A 12 litre spray tank of high-density polyethylene needs a threaded port at its lowest point.

- Datum: the underside of the tank's sump, z up. The wall there is 2.5 mm thick and has a 28 mm hole. The flat round it is 45 mm across.
- A shut-off valve screws in from below with a stub M20 × 1.5, 14 mm long. Its sealing ring bears on the port's lower end.
- The tank must empty fully, with no ledge that holds back liquid.
- The valve and a filter hang from it, and the operator twists the filter's bowl off by hand.
- It stands in crop chemicals all season and must never loosen or leak at the tank.
- 100 a year.

A gasketed fitting could loosen, so the port is welded to the tank. That calls for the same HDPE, and for a round shape that can be spun against the sump. It is turned from rod, which suits a hundred a year and cuts the thread in the same chucking as the sealing end.

A flange 40 across and 3 thick gives the weld a ring of about 640 mm² and fits the 45 mm flat. A spigot of 27.7 centres it in the hole. The spin weld melts away about 0.5 mm of flange and sump together, so a spigot as high as the 2.5 mm wall would end about 0.5 above the tank's floor, a ledge that holds back liquid. The spigot is therefore 1.5 high, and once welded ends about 0.5 below the floor.

Below the flange a neck of 28 reaches 15 down. With the spigot, the M20 thread has 16.5 mm of length, more than the valve's 14 mm stub. The neck's 4 mm wall stiffens the thread against the operator's twist, and its end face seats the sealing ring.

CAD program (CadQuery, mm):

```python
"""Tank outlet. Spin-welded under the sump; M20 x 1.5 for the tank's valve."""

import cadquery as cq

SLIP = 0.3
TANK_WALL = 2.5
OUTLET_HOLE = 28
OUTLET_FLANGE, OUTLET_L, OUTLET_THREAD = (40, 3), 15, 20
OUTLET_SPIGOT = TANK_WALL - 1  # the spin weld lifts it by about 0.5, and it still ends below the tank's floor

result = (
    cq.Workplane("XY")
    .circle(OUTLET_FLANGE[0] / 2).extrude(-OUTLET_FLANGE[1])
    .union(cq.Workplane("XY").circle(OUTLET_HOLE / 2).extrude(-OUTLET_L))
    .union(cq.Workplane("XY").circle((OUTLET_HOLE - SLIP) / 2).extrude(OUTLET_SPIGOT))
    .cut(cq.Workplane("XY", origin=(0, 0, -OUTLET_L)).circle(OUTLET_THREAD / 2).extrude(OUTLET_L + OUTLET_SPIGOT))
)
```
